A saw's drive motor stands on a sliding plate, and the belts are tightened by pushing that plate along its shelf. Design the fixed abutment that the pushing screws work from.

Datum: the middle of the plate's edge in its working position, on the shelf's top. The edge is 240 mm long and 12 mm high. The plate must be free to come 40 mm towards your part when belts are changed, and be driven 65 mm away from it as they stretch. Three M8 bolts through slots in the plate guide it and clamp it to the shelf. The shelf is 8 mm thick and has two M8 threads for your part, 150 mm apart, 50 mm from the edge. The pushing screws are M8 hexagon bolts 140 mm long with lock nuts.

The belts pull the plate towards your part with about 480 N, on a line 124 mm to one side of the datum. Oil and belt dust are about. One per machine, 400 a year.

The shelf's threads lie 50 mm from the plate, and 40 mm must stay free. That leaves 10 mm on the near side of the threads, so a 20 mm square bar fits exactly.

The belt line runs past the end of the plate, so I spread the pushing screws as far as is sensible: 200 mm apart on a bar 230 mm long. The line still lies 24 mm outside the nearer screw, and the farther one can only push, so the nearer screw takes the whole 480 N. That leaves 480 N x 24 mm = 11.5 N m to turn the plate, which its bolts in their slots must hold. The nearer screw acts 25 mm outside the fixing, which bends the bar there with 12 N m, about 11 MPa even through the counterbore.

The M8 threads run right through the 20 mm, 10 mm above the shelf, so the bolts meet the 12 mm edge. The fixing holes are counterbored 8 mm deep. An M8 x 20 screw then has its head flush and fills the shelf's full 8 mm of thread.

S235 square bar needs only sawing, drilling, counterboring and tapping. It is painted.

CAD program (CadQuery, mm):

```python
"""Jack bar. The origin is the middle of its underside, on the shelf's top, 50 mm from the plate's edge; the plate lies towards -Y."""

import cadquery as cq

CLEAR = {3: 3.4, 4: 4.5, 5: 5.5, 6: 6.6, 8: 9, 10: 11, 12: 13, 16: 17}
JACK_BAR = 20
JACK_BAR_L = 230
JACK_FIXINGS = (-75, 75)
JACK_SUNK = 8
JACK_SCREWS = (-100, 100)

bar = (
    cq.Workplane("XY")
    .box(JACK_BAR_L, JACK_BAR, JACK_BAR, centered=(True, True, False))
    .faces(">Z")
    .workplane()
    .pushPoints([(x, 0) for x in JACK_FIXINGS])
    .cboreHole(CLEAR[8], 14, JACK_SUNK)
    .faces("<Y")
    .workplane(centerOption="CenterOfBoundBox")
    .pushPoints([(x, 0) for x in JACK_SCREWS])
    .hole(8)
)

result = bar
```
